The jaws of a gripper roll on 4 mm balls between themselves and two fixed rails. Design the rail; 3,000 a year are needed. Datum: the middle of its face toward the jaws, X along the travel.

- Seat in an aluminium head: 15 mm high, 66 long, its back 2.9 behind the datum face. The rail slides in from one end and must come out again for repair.
- An M5 screw crosses at the datum.
- Ball centres: 0.3 in front of the face, 4.8 above and below the middle, four balls a row, one set at each end of the rail. They travel between X 10.4 and X 26.2 on either side.
- Balls are fed in from the ends, have no cage and must not escape toward the middle.
- Worst load on one ball: 440 N at 45 degrees. No dents allowed.

A ball pressed with 440 N dents anything soft, so the rail is 420 stainless, hardened and ground. The start is a laser-cut plate blank, milled on both faces.

The raceways have a radius of 2.1 mm round a 2 mm ball radius. The close fit spreads the contact; I estimate 3,000 MPa, where 55 HRC dents at about 3,900. They are 1.7 mm deep and leave 1.2 mm of steel, backed by the seat.

Each raceway ends blind, in a ball shape centred 10.2 mm from the middle. That holds the uncaged balls in and leaves the centre whole for the 5.3 mm screw hole. At the outer ends, funnels of 2.5 mm radius let the balls in.

Height is 14.96 mm, a slip fit in the 15 mm seat, so no press is needed to change a rail. Length is 65.8.

CAD program (FreeCAD, mm):

```python
"""Rail. About the middle of its inner face; the back looks to +y."""

import math
import FreeCAD as App
import Part
from FreeCAD import Vector

EDGE = 0.3                                  # edge break and lead-in
HEAD_W = 66
SEAT_W, SEAT_H = 19, 15                     # over both rails; masked against anodising, so these are the finished sizes
CROSS_CLEAR = 5.3
BALL_D = 4
ROW_PITCH = 9.6
JAW_W, GUIDE_GAP = 12, 0.6                  # gap between jaw and rail
RACE_R, RACE_MOUTH = 2.1, 4.4               # the shoulders flare at 45 degrees
RACE_LEAD_R, RACE_LEAD_OUT = 2.5, 0.5       # a ball-milled funnel where the balls are fed in
RACE_SHIFT = (RACE_R - BALL_D / 2) / math.sqrt(2)  # of a raceway's axis from the balls' centres, across and in height
RACE_STAND_OFF = GUIDE_GAP / 2 + RACE_SHIFT  # of that axis from the face
RAIL_RACE_Z = ROW_PITCH / 2 + RACE_SHIFT
RAIL_Y = JAW_W / 2 + GUIDE_GAP
RAIL_L, RAIL_T, RAIL_EDGE = HEAD_W - 0.2, SEAT_W / 2 - RAIL_Y, 0.4
RAIL_PLAY = 0.04                            # slip fit between the seat's ledge and lip: 0.01 to 0.07 over a lot
RAIL_H = SEAT_H - RAIL_PLAY
RACE_END_X = 10.2                           # the raceways end blind within the open jaws, so no ball can drop out
Y_DIR = Vector(0, 1, 0)


def prism(points, direction):
    """A closed polygon, extruded."""
    return Part.Face(Part.makePolygon(points + points[:1])).extrude(direction)


def chamfered_hole(shape, d, depth, position, direction, edge=EDGE):
    """Cut a flat-ended hole with a lead-in."""
    shape = shape.cut(Part.makeCylinder(d / 2, depth, position, direction))
    return shape.cut(Part.makeCone(d / 2 + edge, d / 2, edge, position, direction))


def ball_track():
    """A raceway along +x from its blind, ball-shaped end at the origin to the funnel, with flared shoulders."""
    flare = RACE_MOUTH / 2 + RACE_STAND_OFF
    # Where the 45 degree shoulders meet the round
    join_y = (flare - math.sqrt(2 * RACE_R ** 2 - flare ** 2)) / 2
    join_z = flare - join_y
    low, high = Vector(0, 0, -flare), Vector(0, 0, flare)
    low_join, high_join = Vector(0, join_y, -join_z), Vector(0, join_y, join_z)
    bottom = Vector(0, RACE_R, 0)

    section = Part.Face(Part.Wire([
        Part.makeLine(low, low_join),
        Part.Arc(low_join, bottom, high_join).toShape(),
        Part.makeLine(high_join, high),
        Part.makeLine(high, low),
    ]))
    groove = section.extrude(Vector(RAIL_L / 2, 0, 0))

    middle = low_join + bottom
    middle.normalize()
    half = Part.Face(Part.Wire([
        Part.makeLine(Vector(0, 0, 0), low),
        Part.makeLine(low, low_join),
        Part.Arc(low_join, middle * RACE_R, bottom).toShape(),
        Part.makeLine(bottom, Vector(0, 0, 0)),
    ]))
    end = half.revolve(Vector(0, 0, 0), Y_DIR, 180)

    funnel = Part.makeSphere(RACE_LEAD_R, Vector(RAIL_L / 2 + RACE_LEAD_OUT - RACE_END_X, 0, 0))
    return groove.fuse(end).removeSplitter().fuse(funnel)


track = ball_track()

x, z = RAIL_L / 2, RAIL_H / 2
rail = prism([
    Vector(-x, 0, -z),
    Vector(-x, RAIL_T - RAIL_EDGE, -z),
    Vector(-x, RAIL_T, -z + RAIL_EDGE),
    Vector(-x, RAIL_T, z - RAIL_EDGE),
    Vector(-x, RAIL_T - RAIL_EDGE, z),
    Vector(-x, 0, z),
], Vector(RAIL_L, 0, 0))
rail = rail.common(prism([  # lead-ins
    Vector(-x + EDGE, 0, -z),
    Vector(x - EDGE, 0, -z),
    Vector(x, 0, -z + EDGE),
    Vector(x, 0, z - EDGE),
    Vector(x - EDGE, 0, z),
    Vector(-x + EDGE, 0, z),
    Vector(-x, 0, z - EDGE),
    Vector(-x, 0, -z + EDGE),
], Vector(0, RAIL_T, 0)))

# Four raceways, each from a funnel at the rail's end to a blind, ball-shaped end
for way, angle in ((1, 0), (-1, 180)):
    for race_z in (RAIL_RACE_Z, -RAIL_RACE_Z):
        race = track.rotated(Vector(0, 0, 0), Y_DIR, angle)
        rail = rail.cut(race.translated(Vector(way * RACE_END_X, -RACE_STAND_OFF, race_z)))

rail = chamfered_hole(rail, CROSS_CLEAR, RAIL_T, Vector(0, 0, 0), Y_DIR)
rail = chamfered_hole(rail, CROSS_CLEAR, RAIL_T, Vector(0, RAIL_T, 0), -Y_DIR)

result = rail.removeSplitter()
Part.show(result)
```
